Where two limbs of the arm meet, ten countersunk screws sit in a ring round the joint, and the gap beside them lets splashes and lint in. Cover both with one part that a technician can pull aside by hand and use again.

The limb is 90 mm across. From its mouth back, a step 10 mm wide is turned down to 88.8 mm, and the screw heads lie 0.25 mm below that surface. Beyond the mouth there is 0.35 mm of open gap, then a smooth 90 mm face: a PTFE ring at two of the seams, where the far side turns at up to half a turn a second, and a fixed aluminium shoulder at the third. The cover must touch that face lightly all round. Grease and steam occur. 4,500 a year.

A closed rubber ring needs no clip, and it can be rolled off the screws onto the limb. NBR stands the grease, and moulding gives the ring without a joint that could leak or lift.

It is 87.8 mm inside, so on the 88.8 mm step it is stretched by 1 mm and holds itself. To pass over the 90 mm limb it stretches by 2.5%, which fingers can manage.

The width is 10.55 mm as moulded: 10 for the step, 0.35 for the gap and 0.2 to press on the face. Stretched by 1.1% on its step, the ring grows about 0.06 mm narrower, so some 0.14 mm of squeeze is left. That keeps the seam closed with little drag on the PTFE. The rubber is 1.3 mm thick, so it stands about 0.7 mm proud and gives fingers something to push. Both outer edges are rounded 0.5 mm.

The model, in build123d:

```python
"""Large seam band."""

from types import SimpleNamespace
from build123d import *

JOINT_SIZES = dict(
    name=("Large", "Medium", "Small"),
    r=(45, 37.5, 32),  # barrel and port
    end=(55, 44.5, 43.5),  # centre to the barrel's output end
    port=(64, 53, 41),  # centre to the port's mouth
    band=(10, 8, 8),  # width of the seam band, and depth of the socket under it
    spigot=(81, 68, 57),
    seam_m=(4, 3, 3), seam_length=(10, 8, 8), seam_n=(10, 8, 6), seam_head=(7.5, 5.6, 5.6), screw_in=(5.6, 4.6, 4.6),  # radial DIN 965 screws under the band
    rim=(28, 22.5, 25), slant=(21, 23, 15),  # the lid's seat: height on the axis, and slope
    crown=(54, 49, 44), shoulder=(9, 9, 7), lid_wall=(2, 2, 1.6),
    post_r=(36, 29, 25), post_m=(3, 3, 2.5), post_af=(5.5, 5.5, 4.5),  # the three columns of standoffs
    middle_post=(15, 13, 12), top_post=(10, 6, 5), lid_screw=(8, 6, 5),
    room=(41.5, 35, 29.5), board_r=(40, 34, 28.5), plate_r=(23, 20, 15.5),
    gear_size=(17, 14, 11), gear_d=(80, 70, 59), gear_length=(26.5, 23.5, 20), gear_front=(-55, -44, -43),  # size 11 is to order: the stock unit is 62 across
    teeth_d=(43.2, 35.6, 28), spline_d=(60, 50, 42), spline_w=(6.5, 6, 5), race_d=(66, 56, 47),
    gear_m=(3, 3, 2.5), gear_n=(12, 8, 8), gear_circle=(74, 64, 53.5), gear_screw=(25, 20, 16),
    output_circle=(54, 44, 36), output_screw=(16, 16, 12), web=(5, 5, 4),
    motor_d=(60, 50, 40), stack=(13, 10, 12), coil=(4, 4, 3.5), gap_d=(43, 35, 26), rotor_bore=(33, 26, 17),
    bearing=(6804, 6802, 6801), shaft=(20, 15, 12), bearing_d=(32, 24, 21), bearing_w=(7, 5, 5), inner_ring=(23.8, 17.9, 14.9),
    seal_d=(28, 21, 18), seal_w=(4, 3, 3), shaft_bore=(14, 11, 9), tube_d=(10, 10, 8), tube_bore=(7, 7, 6),
    hub_press=(0.06, 0.05, 0.04),  # the aluminium encoder hub stays tight on its hot steel shaft
    star_r=(19, 15, 12), lead_hole=(6, 5, 5), plug_r=(33, 27, 23.5),
    motor_nm=(0.65, 0.32, 0.15), amps=(4.2, 2, 1.9),
    track_d=(68, 58, 48),  # the output flange's collar, on which the main seal runs
    # The brakes run dry. At a friction of 0.25 they slip at 66, 34 and 14 N m. At 0.2 and the loosest stack they hold 45, 23 and 9.5, where the loaded
    # arm asks 39, 20 and 7.5; at 0.3 and the tightest they slip at 86, 45 and 18, where the gears bear 110, 54 and 25 for a moment.
    washer_d=(31, 23, 18), spring_d=(25, 19, 16), brake_spring=(100, 70, 36),
    star_teeth=(6, 6, 3),  # at a wrist's 6,060 rpm a gap takes 2.5 ms to pass, and the pin drops 1.3 into it
    clip_t=(1.2, 1, 1), clip_groove=(19, 14.3, 11.5), clip_lug=(4, 3.6, 3.3), clip_back=(2.6, 2.2, 1.8), clip_hole=(2, 1.7, 1.7),  # DIN 471
    rated=(31, 10, 5), peak=(56, 28, 12), speed=(180, 180, 360),  # rated: the gear's, for its life at 2,000 rpm
)
LARGE, MEDIUM, SMALL = SIZES = [SimpleNamespace(**{key: row[k] for key, row in JOINT_SIZES.items()}) for k in range(3)]
ARM_TAIL = LARGE.tail = MEDIUM.tail = SimpleNamespace(name="Arm", bearing="6700-2Z", shaft=10, bearing_d=15, bearing_w=4, inner_ring=11.4, cup_d=17.5, neck=13)
SEAM_GAP = 0.85
WEAR_RING = 0.5
BAND_T = 0.6
BAND_REACH, BAND_PRESS = SEAM_GAP - WEAR_RING, 0.2  # the band bridges the parting line, and its edge presses on the wear ring or the tube's shoulder
BAND_STRETCH = 1


def half_section(points):
    """Half of a turned piece, from (radius, z) or (radius, z, corner radius)."""
    with BuildSketch(Plane.XZ) as section:
        with BuildLine():
            Polyline(*[p[:2] for p in points], close=True)
        make_face()
        for r, z, corner in (p for p in points if len(p) > 2):
            fillet(section.vertices().sort_by_distance((r, z, 0))[0], corner)
    return section.sketch


j = LARGE

inside, outside, edge = j.r - BAND_T - BAND_STRETCH / 2, j.r + 0.2, BAND_REACH + BAND_PRESS  # stretched onto its step
with BuildPart() as band:
    revolve(half_section([(inside, -j.band), (outside, -j.band, 0.5), (outside, edge, 0.5), (inside, edge)]), Axis.Z)

result = band.part
```
